Carries an air piston's thrust to a tool. Datum: z = 0 at the piston pack's front face, with the rod drawn in.

- Pack, behind z = 0: a plate with a 4.5 mm hole to -2.7; a gasket 4.5 x 1 in a 6.1 mm gland to -4.3; a 4.5 mm pilot hole to -6.4; M4 thread to -12.4, where the pack ends.
- Guide: 6.00 mm bore, z = 11.9 to 21.2. Lip seal 6 x 9 x 2 ahead of it, up to z = 23.8. The rod enters from behind and slides 10 mm forward, at up to 500 mm/s.
- Tool: M5, rear face at z = 35.3, with a 3.2 mm lock nut behind it. It should have 3 mm of adjustment to the rear.
- Loads: 124 N thrust, 340 N knocks both ways; the pack is tightened to 1 N m.
- Greased, light oil mist. 1,000 a year.

A rod that runs in a seal must stay smooth and free of rust, so it is stainless 304. Both ends are turned and threaded in a collet, and the sliding length is ground to 5.96 mm, which leaves 0.04 mm of play in the guide.

The ground length is 26.3 mm, so the seal never reaches its end. A 1 mm taper then leads down to the M5 end and opens the lips as the rod goes in. The thread is 12 mm long: about 5 mm enters the tool, and the rest takes the nut and 3.8 mm of adjustment.

At the rear, a 4.48 mm pilot centres the pack and seals against the gasket. A short taper eases the gasket on. The M4 thread ends flush with the pack. 1 N m gives 1,250 N, or 142 MPa on its 8.8 mm² stress area, and keeps the joint closed under the knock.

The model, in CadQuery:

```python
"""Rod. z = 0 is the shoulder that the piston plate bears on; the piston screws onto the spigot below it."""

import cadquery as cq

ROD_OUT = 9  # how far the rod stands out of its stroke
BODY_L = 36
CIRCLIP_GROOVE_W = 1.1
CIRCLIP_LAND = 1.2
CIRCLIP_X = -BODY_L + CIRCLIP_LAND + CIRCLIP_GROOVE_W
COVER_GROOVE_W = 1.4
COVER_REAR_LAND, COVER_FRONT_LAND = 0.8, 2.5
COVER_T = COVER_REAR_LAND + COVER_GROOVE_W + COVER_FRONT_LAND
COVER_FACE = CIRCLIP_X + COVER_T
PISTON_GROOVE_W = 2
PISTON_REAR_LAND, PISTON_FRONT_LAND = 2.2, 1.2
PISTON_T = PISTON_REAR_LAND + PISTON_GROOVE_W + PISTON_FRONT_LAND
HUB_L = 3.1
PLATE_T = 1.5
GLAND_L = 1.6
NECK_L = 0.7
BARB_L = 0.5
BOSS_L = NECK_L + BARB_L
BUMPER_T = 1.5
ROD_D = 5.96  # 6 mm, less the running clearance
ROD_END_L, ROD_TAPER_L = 14, 1  # thread, run-out and the taper that eases the rod through its seal
ROD_THREAD = 5
ROD_TIP_CHAMFER = 0.5
ROD_TIP_IN = 24  # tip ahead of x = 0, the front shoulder of the cylinder's body, with the rod drawn in
SPIGOT_D, SPIGOT_ENTRY, SPIGOT_LEAD_L = 4.48, 0.8, 0.4  # the pilot, its reach past the gland, and the taper that eases the gasket onto it
SPIGOT_THREAD = 4
SPIGOT_CHAMFER = 0.45
SPIGOT_PILOT_L = BOSS_L + PLATE_T + GLAND_L + SPIGOT_ENTRY
SPIGOT_L = 2 * BOSS_L + PLATE_T + HUB_L + PISTON_T
PISTON_X = COVER_FACE + BUMPER_T + ROD_OUT  # the piston's rear face
PLATE_X = PISTON_X + PISTON_T + HUB_L
ROD_X = PLATE_X + PLATE_T + BOSS_L  # the rod's shoulder
ROD_L = ROD_TIP_IN + ROD_OUT - ROD_X
ROD_SLIDING_L = ROD_L - ROD_END_L


def half_section(points):
    """A sketch through (diameter, z) points, to be revolved about Z."""
    return cq.Workplane("XZ").polyline([(d / 2, z) for d, z in points]).close()


rod = (
    half_section([(0, -SPIGOT_L), (SPIGOT_THREAD, -SPIGOT_L), (SPIGOT_THREAD, -SPIGOT_PILOT_L - SPIGOT_LEAD_L), (SPIGOT_D, -SPIGOT_PILOT_L), (SPIGOT_D, 0),
                  (ROD_D, 0), (ROD_D, ROD_SLIDING_L), (ROD_THREAD, ROD_SLIDING_L + ROD_TAPER_L), (ROD_THREAD, ROD_L), (0, ROD_L)])
    .revolve(360, (0, 0), (0, 1))
    .faces(">Z").edges().chamfer(ROD_TIP_CHAMFER)
    .faces("<Z").edges().chamfer(SPIGOT_CHAMFER)
)

result = rod
```
